- Hangs under the ceiling of a mower's body. It carries the lead screw that sets the cutting height, and steadies the upper end of a guide rod.
- Datum: the lead screw's axis, x rearward; heights from the face of the ceiling's bosses.
- Bosses: 7.4 mm across with 2.8 mm pilot holes, at x = 2 and x = 46, ±26 mm sideways. The ceiling is 12 mm above their faces.
- Lead screw: 12 mm, turning. It hangs on a clip 18.5 mm across, whose underside is at +10.5.
- Guide rod: 10 mm, at x = 50, top end at +2.6. It brings up to 50 N sideways.
- A carriage rises from below and must be stopped at -3. Its top is a ring round the lead screw, 18.3 mm across inside and 23 mm outside, and level with it the end of a sleeve 16 mm across that slides on the guide rod. A hard turn of the knob then presses it up with 280 N while the screw's clip presses down.
- Damp, grass juice. 100,000 a year.

The 280 N act between the clip above and the carriage below, so the bracket should close that force within itself. A hub 19 mm across stands over the inner edge of the carriage's ring and is loaded in compression: 280 N on about 166 mm² is 1.7 MPa. The four screws then carry little more than the deck.

The plate is 3 mm thick, from the boss faces down to the stop. The hub's bore starts at 12.5 mm and narrows with draft to about 12.2 mm, so the screw turns freely.

The rod enters a blind seat of 10.15 mm, 6 mm deep, with 0.4 mm left above its end. A rib joins rod seat and hub, and a cross rib at each stiffens the plate against the side force.

Glass-filled nylon is stiff enough and doesn't rust. Injection moulding forms bosses, ribs and seats in one shot, with the mould parting at the underside.

The model, in CadQuery:

```python
"""Deck bracket. Hangs under the body's ceiling and carries the lead screw and the guide rod's upper end.
The lead screw's axis lies at x = -78, y = 0, and the faces of the ceiling's bosses at z = 152."""

import math
import cadquery as cq

MEDIUM = (3.5, 13, 2.8, 4, 7.4)
DRAFT = 0.55
KNOB_X = -78
SCREW_D = 12
ROD_X = -28
ROD_D = 10
ROD_L = 100
ROD_END = 54.6
ROD_SEAT = 10.15
BRACKET_Z, BRACKET_TOP, BRACKET_HUB, BRACKET_SCREWS = 149, 152, 162.5, [(-76, 26), (-32, 26)]
UP = (0, 0, 1)
DOWN = (0, 0, -1)


def tan(degrees):
    return math.tan(math.radians(degrees))


def both(points):
    """Each (x, y) and its twin across the middle."""
    return [(x, side * y) for x, y in points for side in (-1, 1)]


def peg(at, d, length, draft, way=UP):
    """A round pin of diameter d at its root, narrowing by the draft."""
    return cq.Solid.makeCone(d / 2, d / 2 - length * tan(draft), length, cq.Vector(*at), cq.Vector(*way))


def rib(x, y, length, width, top):
    """An upright rib centred on (x, y), rooted in the plate."""
    root = BRACKET_TOP - 1
    return cq.Workplane("XY", origin=(x, y, root)).rect(length, width).extrude(top - root, taper=1)


ROD_TOP = ROD_END + ROD_L + 0.4  # the floor of the guide rod's upper seat

half = [(KNOB_X - 11, -12), (KNOB_X, -33), (ROD_X + 4, -33), (ROD_X + 9, -10)]
corners = half + [(x, -y) for x, y in reversed(half)]
outline = (
    cq.Sketch()
    .polygon([*corners, corners[0]])
    .vertices("<X or >X")
    .fillet(4)
    .reset()
    .vertices("<Y or >Y")
    .fillet(5)
    .reset()
)

bracket = (
    cq.Workplane("XY", origin=(0, 0, BRACKET_Z))
    .placeSketch(outline)
    .extrude(BRACKET_TOP - BRACKET_Z, taper=1)
    .union(peg((KNOB_X, 0, BRACKET_HUB), SCREW_D + 7, 11, -1, DOWN))
    .union(peg((ROD_X, 0, ROD_TOP + 2.8), ROD_D + 6, 7, -1, DOWN))
)

rib_start, rib_end = KNOB_X + 7, ROD_X - 6
bracket = bracket.union(rib((rib_start + rib_end) / 2, 0, rib_end - rib_start, 2.4, ROD_TOP + 2.4))
for x in (KNOB_X, ROD_X):
    bracket = bracket.union(rib(x, 0, 2.4, 38, ROD_TOP + 2))

underside = cq.Workplane("XY", origin=(0, 0, BRACKET_Z))
rod_seat = underside.center(ROD_X, 0).circle(ROD_SEAT / 2).extrude(ROD_TOP - BRACKET_Z)
screw_holes = (
    cq.Workplane("XY", origin=(0, 0, BRACKET_Z))
    .pushPoints(both(BRACKET_SCREWS))
    .circle(MEDIUM[3] / 2)
    .extrude(6)
)
bracket = (
    bracket.cut(peg((KNOB_X, 0, BRACKET_Z), SCREW_D + 0.5, 20, DRAFT))
    .cut(rod_seat)
    .cut(screw_holes)
)

result = bracket
```
